Between a drone's lower hinge lug and its upper deck, 102 mm apart, a corner pillar must join the two and house the arm's lock. The datum is the fold axis, outward positive, with heights from the lug's top. M4 screws enter from below and above at −21 mm, ±7 mm. The leg's socket offers another M4 thread below, at −72.9 mm, 2.5 mm to one side.

The arm's post is 27 mm round. Its top is notched so that a fixed stop 8 mm wide, centred 97.5 mm up, can end the travel. A 10 mm bolt, 40 mm long, slides 6 mm to −8.5 mm at 28 mm height, with a spring 15 mm long behind it and an 8 mm handle hanging down at −41 mm. The folded arm, 25 mm round, swings 116° and lies at 54 mm height.

A push on the arm puts 3.6 kN sideways on the bolt, or 3.4 kN on the stop. Make 400 a year.

Column, lock housing and travel stop all have to keep their places relative to one axis, so I mill them as one piece. The forces on the small stop call for 7075.

The column is 12 × 24 mm and stands 1.5 mm clear of the post, with M4 threads 10 mm deep in both ends. Low down, a foot 14 mm wide and 36 mm high runs back to −65.5 mm. It encloses the bolt's 10 mm bore, with 2 mm of metal at each side and behind the spring. A slot underneath lets the handle travel, and its inner end stops it. A toe 9 mm high carries on to the leg's screw, so the pillar also braces the leg.

The stop is a nose 8 mm wide and 6 mm high that reaches 4.5 mm from the column. With the force 3.3 mm from its root, bending is 3,400 × 3.3 / 64 = 175 MPa. A scallop of 13.2 mm radius, bored along the folded arm's line, gives the arm room.

The part in OpenSCAD (millimetres):

```openscad
// Pillar.

$fn = 96;
eps = 0.01;

POST_X = 204; // the fold axes
POST_Y = 285;
ARM_ANGLE = 52;
ARM_Z = 414;
FOLD = 115; // the arm wraps anticlockwise round the fuselage
PITCH = 0.7; // M4
CLEAR = 4.5;
DECK_Z = 352;
DECK_T = 2;
WALL_H = 108;
FLOOR_Z = DECK_Z + DECK_T;
LUG_T = 6;
LUG_W = 24;
PILLAR_U = -21;
PILLAR_T = 12;
PILLAR_R = 4;
PILLAR_BACK = PILLAR_U - PILLAR_T / 2;
PILLAR_L = WALL_H - LUG_T;
PILLAR_SCREWS = [for (v = [-7, 7]) [PILLAR_U, v]];
// the pillar's foot houses the lock and braces the leg's pad
BRACE_W = 14;
BRACE_H = 36;
BRACE_END = -65.5;
TOE_H = 9;
TOE_END = -79;
POST_BORE = 17;
STUB_D = 25;
STUB_U = 46;
LOCK_Z = 388;
LOCK_D = 10;
LOCK_L = 40;
LOCK_STROKE = 6;
LOCK_U = -POST_BORE / 2;
LOCK_SPRING_L = 15; // fitted length
HANDLE_U = -41;
HANDLE_D = 8;
SCALLOP_R = STUB_D / 2 + 0.7; // in the pillar, for the folded arm's stub
STOP_Z = 457.5;
STOP = [8, 6];
STOP_TIP = -10.5;
OVERRUN = 1; // degrees from each lock position to its stop, so that the bolt always finds its seat
LEG_X = 143;
LEG_Y = 215;
LEG_HEADING = 45;
SOCKET_SCREW = [20, 0];

PILLAR_FOOT = FLOOR_Z + LUG_T;
PILLAR_FRONT = PILLAR_U + PILLAR_T / 2;
SPRING_U = LOCK_U - LOCK_L - LOCK_SPRING_L; // the floor of the bolt's bore
GUIDE_L = PILLAR_FRONT - LOCK_U + LOCK_L + LOCK_STROKE + 2; // it is reamed so deep

function arc(x, y, r, from, to, steps = 24) =
    [for (i = [0 : steps])
        let (a = from + (to - from) * i / steps)
        [x + r * cos(a), y + r * sin(a)]];

// Cuts down from z = 0.
module bore(d, depth) {
    translate([0, 0, -depth]) cylinder(d = d, h = depth + eps);
}

// A blind thread, with three pitches of core hole under it.
module tap(d, depth) {
    bore(d, depth);
    bore(d - PITCH, depth + 3 * PITCH);
}

module lead_in(d, size = 0.4) {
    translate([0, 0, -size])
        cylinder(r1 = d / 2, r2 = d / 2 + size + eps, h = size + eps);
}

// Its inner end stops the lock's handle; the outer leaves the cone room to seat.
module handle_slot(width) {
    hull()
        for (u = [HANDLE_U + 1, HANDLE_U - LOCK_STROKE + 0.2])
            translate([u, 0]) circle(d = width);
}

module column() {
    linear_extrude(PILLAR_L)
        hull() {
            translate([PILLAR_BACK, -LUG_W / 2])
                square([PILLAR_T - PILLAR_R, LUG_W]);
            for (side = [-1, 1])
                translate([PILLAR_FRONT - PILLAR_R, side * (LUG_W / 2 - PILLAR_R)])
                    circle(PILLAR_R);
        }
}

module stop_nose() {
    translate([PILLAR_U, -STOP[0] / 2, STOP_Z - PILLAR_FOOT - STOP[1] / 2])
        cube([STOP_TIP - PILLAR_U, STOP[0], STOP[1]]);
}

// From the side: column, lock housing and toe.
module pillar_profile() {
    polygon(concat(
        [[PILLAR_FRONT, 0], [PILLAR_FRONT, PILLAR_L], [PILLAR_BACK, PILLAR_L]],
        arc(PILLAR_BACK - 8, BRACE_H + 8, 8, 0, -90),
        arc(BRACE_END + 2, BRACE_H - 2, 2, 90, 180),
        arc(BRACE_END - 3.2, TOE_H + 3.2, 3.2, 0, -90),
        [[TOE_END, TOE_H], [TOE_END, 0]]
    ));
}

// The leg socket's outer screw, which passes through the toe.
module at_toe_screw() {
    rotate(-ARM_ANGLE)
        translate([LEG_X - POST_X, LEG_Y - POST_Y, 0])
            rotate(LEG_HEADING)
                translate(SOCKET_SCREW)
                    children();
}

module pillar() {
    difference() {
        union() {
            column();
            rotate([90, 0, 0])
                linear_extrude(BRACE_W, center = true) pillar_profile();
            stop_nose();
        }

        for (p = PILLAR_SCREWS) {
            translate([p[0], p[1], PILLAR_L]) tap(4, 10);
            translate([p[0], p[1], 0]) rotate([180, 0, 0]) tap(4, 10);
        }

        at_toe_screw()
            translate([0, 0, TOE_H]) bore(CLEAR, TOE_H + eps);

        translate([PILLAR_FRONT, 0, LOCK_Z - PILLAR_FOOT])
            rotate([0, 90, 0]) {
                bore(LOCK_D - 0.2, PILLAR_FRONT - SPRING_U);
                bore(LOCK_D, GUIDE_L);
                lead_in(LOCK_D);
            }

        translate([0, 0, -eps])
            linear_extrude(LOCK_Z - PILLAR_FOOT + eps) handle_slot(HANDLE_D + 0.4);

        translate([0, 0, ARM_Z - PILLAR_FOOT])
            rotate([0, -90, FOLD + OVERRUN])
                bore(2 * SCALLOP_R, STUB_U);
    }
}

pillar();
```
